Job: keep a thruster's propeller on its shaft when it runs astern, and finish off the hub. Eight a year.

The propeller is cast aluminium. Its hub is 100 in diameter, with a 30 bore and a keyway that reaches 18.3 from the axis. The far end of the hub sits against a shoulder of the shaft. At your end the shaft stops 2 inside the hub's face, and is tapped M12, 26 deep. Water leaves past your part, inside a duct that ends 102 beyond the hub's face; stay inside it.

Take the full 4.4 kN of thrust as the pull. The thruster reverses often, so nothing may work loose. It lives in seawater.

The cap has to press on the hub and not on the shaft. The shaft ends 2 short, so a flat face of 100 diameter covers the bore and keyway and puts all the screw's pull into the hub.

One M12 x 50 screw holds it, over a pair of wedge-locking washers 2 thick. The cap is 28 long, which leaves 50 - 28 - 2 - 2 = 18 of thread in the shaft. Thrust alone loads the screw to 4,400 / 84 = 52 MPa.

After a 5 mm rim the cap tapers to 44, so the hub does not end in a blunt step. The 44 flat seats the washers. It is turned from 6061-T6 with a 13.5 hole, and anodised. Aluminium against the aluminium propeller avoids a galvanic couple across the large face.

The part in CadQuery (millimetres):

```python
"""Propeller cap."""

import cadquery as cq

CLEAR = {12: 13.5}

PROP_HUB_D = 100
PROP_CAP = [(CLEAR[12] / 2, 0), (PROP_HUB_D / 2, 0), (PROP_HUB_D / 2, 5), (22, 28), (CLEAR[12] / 2, 28)]


def make_propeller_cap():
    return cq.Workplane("XZ").polyline(PROP_CAP).close().revolve(360, (0, 0), (0, 1))


result = make_propeller_cap()
```
